Design the bracket that holds the cord end of a rack power strip to the rack post and anchors its mains cord. Take the housing's end face and back face as datums.

- Housing end: 43.6 mm high, with screw ports for ST2.9 screws 22.2 mm forward of the back and 18.7 mm either side of centre. The housing is earthed, and must earth this bracket too.
- Rack: M6 holes 20.05 mm outward from the end face, three at 15.875 mm pitch. Posts vary, so allow some sideways adjustment. The panel's edge is 28.8 mm outward and its front 44.4 mm forward.
- Cord bushing: snaps into a 15.9 mm hole with two flats 14 mm apart, on the centre line, 22.2 mm forward. Its neck takes up to 1.7 mm.

The worst push on a plug puts 83 N on this bracket, toward the back of the rack. The cord may be pulled outward with 60 N. It must look tidy beside black equipment. Yearly need: 20,000.

Two faces at right angles have to be joined, one on the housing and one on the post, so a single L in 1.5 mm DC01 steel does it. That thickness also suits the bushing's neck. A progressive die punches and bends it, and powder coat makes it black.

On the screws' seats that coat could leave the bracket, which is touchable metal round a mains cord, with no earth. So a flanged silicone plug in each screw hole masks a 6 mm circle on the outer face during coating, and both 5.3 mm screw heads bear on bare steel and bond it to the housing. The bare ring left round each head is 0.35 mm wide and can't be seen from the front.

The push acts 18.5 mm from the bend: 83 × 18.5 / (43.6 × 1.5² / 6) = 94 MPa, which mild steel bears. Across the three slots the section is smaller, but so is the lever, and the stress comes out about the same.

The slots are 17.5 × 7 mm, so an M6 screw can sit from 11.25 to 21.75 mm outward. They start 5.25 mm beyond the bend, so bending does not distort them. The bushing's hole keeps its two flats, which stop the cord from twisting it. Screw holes are 3.2 mm. The outer corners have a 5 mm radius, as hands meet them during fitting.

The model, in FreeCAD:

```python
"""Cord ear."""

import math

import FreeCAD as App
import Part
from FreeCAD import Vector

HEIGHT, DEPTH = 43.6, 44.4  # IEC 60297: a 1U panel is 44.45 - 0.8 high
LENGTH = 425
PORT_Y, PORT_Z = 18.7, DEPTH / 2
RACK_WIDTH, RACK_PITCH = 482.6, 15.875
SLOT_X, SLOT_LENGTH, SLOT_WIDTH = 229, 17.5, 7
EAR_T, EAR_BEND_R, EAR_TIP_R, EAR_BACK_R, SCREW_HOLE = 1.5, 1, 5, 1.5, 3.2
EAR_LENGTH = (RACK_WIDTH - LENGTH) / 2
CORD_Z = DEPTH / 2
BUSH_HOLE, BUSH_FLATS = 15.9, 14  # the bushing's panel hole


def formed_strip(length, depth, radius, thickness, width):
    """L-shaped strip, drawn by its outline in the xz plane; length and depth are outside sizes."""
    outer = radius + thickness
    y = -width / 2

    def bend(r):
        """Quarter circle about the centre of the bend"""
        d = r * math.sqrt(0.5)
        return Part.Arc(
            Vector(outer - r, y, depth - outer),
            Vector(outer - d, y, depth - outer + d),
            Vector(outer, y, depth - outer + r),
        ).toShape()

    outline = Part.Wire([
        Part.makeLine(Vector(0, y, 0), Vector(0, y, depth - outer)),
        bend(outer),
        Part.makeLine(Vector(outer, y, depth), Vector(length, y, depth)),
        Part.makeLine(Vector(length, y, depth), Vector(length, y, depth - thickness)),
        Part.makeLine(Vector(length, y, depth - thickness), Vector(outer, y, depth - thickness)),
        bend(radius),
        Part.makeLine(Vector(thickness, y, depth - outer), Vector(thickness, y, 0)),
        Part.makeLine(Vector(thickness, y, 0), Vector(0, y, 0)),
    ])
    return Part.Face(outline).extrude(Vector(0, width, 0))


def rack_slot(x, y):
    r = SLOT_WIDTH / 2
    d = SLOT_LENGTH / 2 - r
    z = DEPTH - EAR_T
    outline = Part.Wire([
        Part.makeLine(Vector(x - d, y - r, z), Vector(x + d, y - r, z)),
        Part.Arc(Vector(x + d, y - r, z), Vector(x + d + r, y, z), Vector(x + d, y + r, z)).toShape(),
        Part.makeLine(Vector(x + d, y + r, z), Vector(x - d, y + r, z)),
        Part.Arc(Vector(x - d, y + r, z), Vector(x - d - r, y, z), Vector(x - d, y - r, z)).toShape(),
    ])
    return Part.Face(outline).extrude(Vector(0, 0, EAR_T))


def side_edges(shape, direction, position):
    """Edges on the two sides of the ear, centred at the position along the direction"""
    return [
        e for e in shape.Edges
        if abs(abs(e.CenterOfMass.y) - HEIGHT / 2) < 1e-4
        and abs(e.CenterOfMass.dot(direction) - position) < 1e-4
    ]


def make_plain_ear():
    """The ear before the bushing's hole is cut"""
    ear = formed_strip(EAR_LENGTH, DEPTH, EAR_BEND_R, EAR_T, HEIGHT)
    ear = ear.makeFillet(EAR_TIP_R, side_edges(ear, Vector(1, 0, 0), EAR_LENGTH))
    ear = ear.makeFillet(EAR_BACK_R, side_edges(ear, Vector(0, 0, 1), 0))
    slots = [rack_slot(SLOT_X - LENGTH / 2, y) for y in (-RACK_PITCH, 0, RACK_PITCH)]
    # For the earth, a 6 mm circle round each screw hole is masked from the powder coat on the outer face, x = EAR_T
    screw_holes = [
        Part.makeCylinder(SCREW_HOLE / 2, EAR_T, Vector(0, y, PORT_Z), Vector(1, 0, 0))
        for y in (-PORT_Y, PORT_Y)
    ]
    return ear.cut(slots + screw_holes)


def bush_hole():
    flats = Part.makeBox(EAR_T, 2 * BUSH_HOLE, BUSH_FLATS, Vector(0, -BUSH_HOLE, CORD_Z - BUSH_FLATS / 2))
    return Part.makeCylinder(BUSH_HOLE / 2, EAR_T, Vector(0, 0, CORD_Z), Vector(1, 0, 0)).common(flats)


result = make_plain_ear().cut(bush_hole())
Part.show(result)
```
